- Seals a round signal lead where it leaves a motor's encoder cover, to IP54.
- Lead: 6.5 mm across, with a rubber jacket.
- Datum: the lead's axis where it crosses the cover's flat top. The axis leans 30° from square to that top, and the hole there is 6.6 mm.
- A screwed-on block covers the hole. Inside it, a round room 10.2 mm across surrounds the lead and ends in a wall square to the lead, 8.5 mm from the datum. The lead goes on through a 7 mm hole in that wall.
- The block is pushed on along the lead and pulled down by two screws.
- Oil mist and some movement of the lead outside.
- One to a motor, 30,000 a year.

Water could enter along the lead or under the block, and one bush can stop both if the block squeezes it endwise.

It is pressed in nitrile rubber. The top is square, to meet the block's wall; the foot is cut at 30°, to lie flat on the cover. Along its axis it is 9.6 mm long in a room of 8.5 mm, so the screws shorten it by 1.1 mm, about 11%, and both ends seal.

The bore is 5.6 mm on a lead of 6.5 mm. It therefore grips before it is squeezed, but less after: the outside is free, so a ring shortened by 11% grows about 6% across, bore and all. Off the lead, the squeezed bore would measure 5.95 mm. That leaves 0.55 mm of grip, or 0.35 mm on a lead 0.2 mm thin. A 6 mm bore would open to 6.4 mm and keep only about 0.1 mm of grip, and a lead 0.2 mm thin could let water past.

Rubber changes shape but not volume, so it needs somewhere to go. The outside is 9 mm in a 10.2 mm room. Squeezed on the lead it swells to about 9.9 mm, and on a lead 0.2 mm over size to about 10.05 mm, so the block can still come fully down. An outside of 9.2 mm would swell to 10.1 mm, and with a lead 0.2 mm over size the bush would fill the room and could hold the block up.

The part in FreeCAD (millimetres):

```python
"""Encoder outlet seal. A bush along z from its top, cut to the slant of the cover. Its bore grips the lead; squeezed endwise, it seals at both ends."""

import FreeCAD as App
import Part
from FreeCAD import Vector
from math import cos, radians, tan

OUTLET_WALL = 2
LEAD_GRIP = 5.6  # the squeeze widens it to about 5.95
BLOCK_NOSE = 4.5
BLOCK_TILT = 30
BLOCK_LEAD_AT = 8
BUSH_D = 9  # leaves room to swell
BUSH_SQUEEZE = 1.1


def slope(length, angle):
    return length * tan(radians(angle))


def slope_depth(back):
    """From the front slope to the block's foot, square to the slope."""
    return (BLOCK_NOSE + slope(back, BLOCK_TILT)) / cos(radians(BLOCK_TILT))


length = slope_depth(BLOCK_LEAD_AT) - OUTLET_WALL + BUSH_SQUEEZE
foot = Vector(0, 0, -2 * length)
bush = Part.makeCylinder(BUSH_D / 2, 2 * length, foot)
bush = bush.cut(Part.makeCylinder(LEAD_GRIP / 2, 2 * length, foot))

# all below the slant, wider than the bush
rise = slope(BUSH_D, BLOCK_TILT)
below = Part.Face(Part.makePolygon([
    Vector(-BUSH_D, -BUSH_D, -length - rise),
    Vector(BUSH_D, -BUSH_D, -length + rise),
    Vector(BUSH_D, -BUSH_D, -3 * length),
    Vector(-BUSH_D, -BUSH_D, -3 * length),
    Vector(-BUSH_D, -BUSH_D, -length - rise),
])).extrude(Vector(0, 2 * BUSH_D, 0))
bush = bush.cut(below)

result = bush
Part.show(result)
```
